- Sits between a ring-shaped choke and the spoked cup that clamps it, so that the choke can't rattle.
- The choke is 110 mm outside with a 44 mm eye. Its edges are rounded by 6 mm, so its face is flat from 56 to 98 mm diameter.
- The cup has six radial spokes, 8 mm wide, reaching from the hub to the choke's rim.
- The gap between face and spokes is 4 mm nominal. It varies, because winding height scatters while the cup stops on a fixed post.
- Fan air must still reach much of the choke's face.
- The winding runs hot: allow for 200 °C. Fan vibration is constant, and transport brings knocks of 5 g.
- Three in each unit, 3,600 a year.

The cup stops on its post, so something soft has to absorb the scatter in winding height. A ring of silicone foam does this and stands 200 °C.

It is 6 mm thick and squeezed to 4 in the nominal gap. It therefore still touches a winding that is up to 2 mm low.

The ring is 91.5 mm outside and 67.5 inside, a band 12 mm wide. That lies wholly on the flat of the winding's face and crosses all six spokes. It covers π/4 × (91.5² − 67.5²) = 3,000 mm² of a face of about 8,000, so the pad leaves about 60% of it clear.

A plain ring needs only a steel-rule die. One face carries a silicone adhesive that also stands 200 °C. That face goes on the winding, and keeps the ring in place where a low winding leaves it unsqueezed. The ring's hold on the choke in a 5 g knock is to be tested, with a low winding too.

The part in CadQuery (millimetres):

```python
"""Bridge choke pad."""

import cadquery as cq

BRIDGE = {"od": 102, "id": 57, "h": 33, "build": (4, 6.5, 5.5), "turns": 48}  # 0.35 mH at 50 A
PAD_W = 12
PAD_T = 6


def pad_size(choke):
    mean = (choke["od"] + choke["id"]) / 2
    return mean + PAD_W, mean - PAD_W


def make_sleeve(bore, outside, height):
    """A plain ring."""
    return cq.Workplane("XY").circle(outside / 2).circle(bore / 2).extrude(height)


choke = BRIDGE

outer, inner = pad_size(choke)

result = make_sleeve(inner, outer, PAD_T)
```
